This is the outer half of the folding joint in a drone's rotor arm.

Datum: the arm's axis at the joint plane, x outward.

- Outer arm: tube, 35 mm outside and 33 mm inside, to be fixed in this part.
- Inner half: butts at x = 0. Its 5 mm pin stands upright at y = 14 mm, across a slot 15 mm high. Its lugs are 5.5 mm in radius round the pin. Its stop face slopes at 25 degrees to the axis, starting from the pin.
- Fold: 130 degrees toward +y.
- A locking sleeve slides over both halves and screws onto the inner one (M48 x 2): bore 44.5 mm up to x = 23, then a cone of 20 degrees a side down to 41.3 mm. It must not shake loose.
- A cable loom passes in a bush 11.5 mm long, for a 16 mm hole.
- Load: 120 N upward, 362 mm out, so 43 N m at the joint.
- Outdoors, wet. 800 a year.

Most surfaces are round about the arm, so I turn the part from 6061-T6 and then mill the hinge.

The nose is 44.42 mm across, which leaves 0.08 mm in the sleeve: free by hand, yet close enough to carry bending. A matching 20 degree cone lets the sleeve pull the joint shut. Behind it the body is 41 mm, so the sleeve can slide back, and its tapered end picks the sleeve up again.

A 2 mm groove at x = 20, 42 mm in diameter, takes a 1.5 mm O-ring. The sleeve squeezes it by 0.25 mm, and that drag resists loosening.

The tongue is 14.8 mm high in the 15 mm slot, with pockets of 8.8 mm radius round the lugs. A 25 degree bevel meets its partner at 130 degrees.

The tube enters 33 mm into a 35.1 mm bore, which leaves a bond line; a 4 mm cross pin secures it. The thin wall there sees about 14 MPa at the pin's hole.

The model, in build123d:

```python
"""Hinge tongue."""

import math
from build123d import *

LEAD_IN = 0.5
TUBE_D = 35
PIN_Y = 14
PIN_D = 5
FOLD = 130
FITTING_D, NOSE_D, CABLE_BORE, HOLLOW_D, HOLLOW_X = 41, 44.42, 16, 33, 12
SOCKET_BORE = TUBE_D + 0.1  # bond line
KNUCKLE_R, KNUCKLE_ROOT, KNUCKLE_CLEAR = 5.5, 3.2, 8.8
TONGUE_HALF = 7.4
TONGUE_END = 67
TONGUE_SEAT = 34
TONGUE_PIN_X = 52
CROSS_PIN_D = 4
PIN_GRIP = 0.02
LOCK_D = 48
SLEEVE_BORE, SEAT_X, CONE = 44.5, 23, 20  # the sleeve's seat is a cone of 20 degrees a side
FLARE = 2 * math.tan(math.radians(CONE))
SEAL_X, SEAL_GROOVE_D, SEAL_GROOVE_W = 20, 42, 2  # the O-ring drags on the sleeve over the whole length of the thread


def on_seat(d):
    """Where the lock's seat has the diameter d."""
    return SEAT_X + (SLEEVE_BORE - d) / FLARE, d


TONGUE_OUTSIDE = [(-KNUCKLE_R, NOSE_D), on_seat(NOSE_D), on_seat(FITTING_D), (TONGUE_END - 3, FITTING_D), (TONGUE_END, TUBE_D + 2.5)]  # its end picks up the sleeve
TONGUE_INSIDE = [(-KNUCKLE_R, CABLE_BORE), (HOLLOW_X, CABLE_BORE), (HOLLOW_X, HOLLOW_D), (TONGUE_SEAT, HOLLOW_D), (TONGUE_SEAT, SOCKET_BORE),
                 (TONGUE_END - LEAD_IN, SOCKET_BORE), (TONGUE_END, SOCKET_BORE + 1)]


def outline(points, plane=Plane.XY):
    with BuildSketch(plane) as sketch:
        Polygon(*points, align=None)
    return sketch.sketch


def section(outside, inside=0, axis=Axis.Z):
    """Half the section of a turned piece; inside is an outline or one bore."""
    if not isinstance(inside, list):
        inside = [(outside[0][0], inside), (outside[-1][0], inside)]
    points = outside + inside[::-1]
    if axis == Axis.X:
        return outline([(at, d / 2) for at, d in points[::-1]])
    return outline([(d / 2, at) for at, d in points], Plane.XZ)


def polar(radius, angle, side=0):
    c, s = math.cos(math.radians(angle)), math.sin(math.radians(angle))
    return radius * c - side * s, radius * s + side * c


UP = (Align.CENTER, Align.CENTER, Align.MIN)


def knuckle_profile(way):
    """A hinge half from above, lying toward way along x: its butt face, its knuckle, and the bevel that ends the fold."""
    bevel = polar(100, 90 - FOLD / 2)
    with BuildSketch() as sketch:
        Polygon(*[(way * x, y) for x, y in [(0, -40), (bevel[0], -40), (bevel[0], PIN_Y + bevel[1]), (0, PIN_Y)]][::way], align=None)
        with Locations((0, PIN_Y)):
            Circle(KNUCKLE_R)
        fillet([v for v in sketch.vertices() if abs(v.X) < 10 and v.Y > 0 and way * v.X > -0.01], KNUCKLE_ROOT)
    return sketch.sketch


with BuildPart() as tongue:
    revolve(section(TONGUE_OUTSIDE, TONGUE_INSIDE, Axis.X), Axis.X)
    revolve(section([(SEAL_X - SEAL_GROOVE_W / 2, LOCK_D), (SEAL_X + SEAL_GROOVE_W / 2, LOCK_D)], SEAL_GROOVE_D, Axis.X), Axis.X, mode=Mode.SUBTRACT)
    extrude(knuckle_profile(1), LOCK_D, both=True, mode=Mode.INTERSECT)
    with Locations(Location((0, PIN_Y, TONGUE_HALF), (0, 0, 180)), Location((0, PIN_Y, -TONGUE_HALF), (180, 0, 180))):
        Cylinder(KNUCKLE_CLEAR, NOSE_D, align=UP, mode=Mode.SUBTRACT)
    with Locations((0, PIN_Y)):
        Hole((PIN_D + 0.05) / 2)  # runs on a stock dowel
    with Locations((TONGUE_PIN_X, 0)):
        Hole((CROSS_PIN_D - PIN_GRIP) / 2)

result = tongue.part
```
